- Closes the round opening in the underside of a robot's cast base against dust and water. It also carries the clamp that anchors the cable harness inside.
- Datum: the opening's centre, seen from below, with y toward one side of the robot.
- Opening 380 mm. A foam ring, 381 to 399 mm across and 3 mm high, lies in a rebate 2.1 mm deep round it and pushes back with about 0.1 N/mm² when squeezed.
- Eight tapped M6 holes on a 422 mm circle, the first at 22.5°.
- The clamp takes two M6 screws at −65°, 133 and 167 mm out.
- An M6 earth stud at x 108, y −112.
- It is fitted from below, through a 480 mm hole in the pedestal.
- 300 a year.

The foam decides whether this seals: the sheet must not bow away from it between screws. Eight screws on 422 mm stand 161 mm apart. The foam's 9 mm width pushes with 0.9 N/mm, and a 3 mm rim gives way by little more than 0.1 mm, small beside the foam's squeeze of 0.9 mm.

A diameter of 440 mm leaves 9 mm outside the screws' centres and still passes the 480 mm hole with 20 mm all round. At about 3.6 kg one person can hold it overhead while starting the screws.

All eleven holes are 6.6 mm, for M6. Eight lie outside the foam and can't leak. The clamp's two and the earth stud's lie inside it, so their screws need sealant.

It is a flat disc of S235, laser-cut complete. A pressed rim would stiffen it, but 300 a year don't pay for the tool, and 3 mm is stiff enough without.

The model, in build123d:

```python
"""Base cover."""

import math
from collections import namedtuple
from build123d import *

Thread = namedtuple("Thread", "pitch core clear head")
METRIC = {3: Thread(0.5, 2.5, 3.4, 5.5), 4: Thread(0.7, 3.3, 4.5, 7), 5: Thread(0.8, 4.2, 5.5, 8.5), 6: Thread(1, 5, 6.6, 10), 8: Thread(1.25, 6.8, 9, 13),
          10: Thread(1.5, 8.5, 11, 16), 12: Thread(1.75, 10.2, 13.5, 18), 16: Thread(2, 14, 17.5, 24), 20: Thread(2.5, 17.5, 22, 30)}


def polar(radius, angle):
    return radius * math.cos(math.radians(angle)), radius * math.sin(math.radians(angle))


def ring(circle, count, first=0):
    return [polar(circle / 2, first + 360 * k / count) for k in range(count)]


FLIP = Rot(0, 180, 0)
FLOOR_SEAT = 16
COVER_D = 440
COVER_T = 3
COVER_SCREWS = ring(422, 8, 22.5)
COVER_EARTH = (108, -112)
HARNESS_CLAMP = (150, 245)
CLAMP_BLOCK_SCREWS = [(0, -17), (0, 17)]


def holes(spots, d):
    with BuildSketch() as sketch:
        with Locations(*spots):
            Circle(d / 2)
    return sketch.sketch


CLAMP_AT = Rot(0, 0, HARNESS_CLAMP[1]) * Pos(HARNESS_CLAMP[0], 0, FLOOR_SEAT) * Rot(0, 0, 90)
CLAMP_COVER_SCREWS = [tuple((FLIP * CLAMP_AT * Pos(x, y)).position)[:2] for x, y in CLAMP_BLOCK_SCREWS]

with BuildPart() as cover:
    with BuildSketch():
        Circle(COVER_D / 2)
        add(holes([*COVER_SCREWS, *CLAMP_COVER_SCREWS, COVER_EARTH], METRIC[6].clear), mode=Mode.SUBTRACT)
    extrude(amount=COVER_T)

result = cover.part
```
